This is the back wall of a robot cell's control cabinet. It is welded between side walls 396 mm apart, from 150 mm above the floor to the underside of the roof sheet at 1,008 mm. A wired panel, 320 × 700 mm, must go in and out through it. A door of 360 × 750 mm, centred 580 mm above the floor, closes on a foam strip 10 mm wide glued to this wall; the strip's outer edge is 366 × 756 mm. The door weighs about 5 kg and hangs on two weld-on hinges, 500 mm apart, 188 mm from the centreline. On the other side a quarter-turn lock, at the door's mid-height and 138 mm from the centreline, holds it shut: its tongue reaches out to 180 mm and grips behind this wall. A lockable mains isolator with a 22 mm thread and a round base of 46 mm belongs above the door, reachable while it is shut. Dust must stay out. Quantity: 150 a year.

The wired panel sets the opening: 330 × 720 mm passes it with 5 mm at each side and 10 mm at top and bottom. The foam strip's inner edge then lies 8 mm outside the opening all round, on flat sheet.

A strip of wall 33 mm wide remains at either side. It carries the seal and, on one side, the hinges; on the other, the lock's tongue grips 15 mm behind its edge. The door's weight pulls at them with only about 18 N, so 2 mm DC01 is enough, the more so as the long edges are welded to the side walls.

The isolator has little room. Its 22.5 mm hole is 982 mm above the floor, 120 mm off the centreline. The 46 mm base then clears the door by 4 mm and the top edge by 3 mm.

Everything is flat, so the laser cuts outline, opening and hole in one go, without a bend.

The part in CadQuery (millimetres):

```python
"""Cabinet rear. It lies flat here, outer face down: x runs across from the centreline, and y is the height above the floor."""

import cadquery as cq

DECK_Z = 150
SHEET = 2
CAB_REAR = -810
CAB_FRONT = 190
CAB_HALF = 200
CAB_TOP = 1060
CAB_INNER = CAB_HALF - SHEET
ROOF = [(CAB_REAR, 1010), (-570, 1290), (-400, 1290), (-400, 1140), (-185, CAB_TOP), (CAB_FRONT - SHEET, CAB_TOP)]
PANEL_HOLE = 22.5
DOOR_Z = 580
DOORWAY = (330, 720)
ISOLATOR_Y, ISOLATOR_Z = -120, 982

t = SHEET
window = (
    cq.Workplane("XY", origin=(0, DOOR_Z, 0))
    .rect(*DOORWAY)
    .extrude(t)
    .edges("|Z")
    .fillet(6)
)

part = (
    cq.Workplane("XY")
    .moveTo(-CAB_INNER, DECK_Z)
    .lineTo(CAB_INNER, DECK_Z)
    .lineTo(CAB_INNER, ROOF[0][1] - SHEET)
    .lineTo(-CAB_INNER, ROOF[0][1] - SHEET)
    .close()
    .extrude(t)
    .cut(window)
)

result = part.cut(
    cq.Workplane("XY")
    .center(ISOLATOR_Y, ISOLATOR_Z)
    .circle(PANEL_HOLE / 2)
    .extrude(t)
)
```
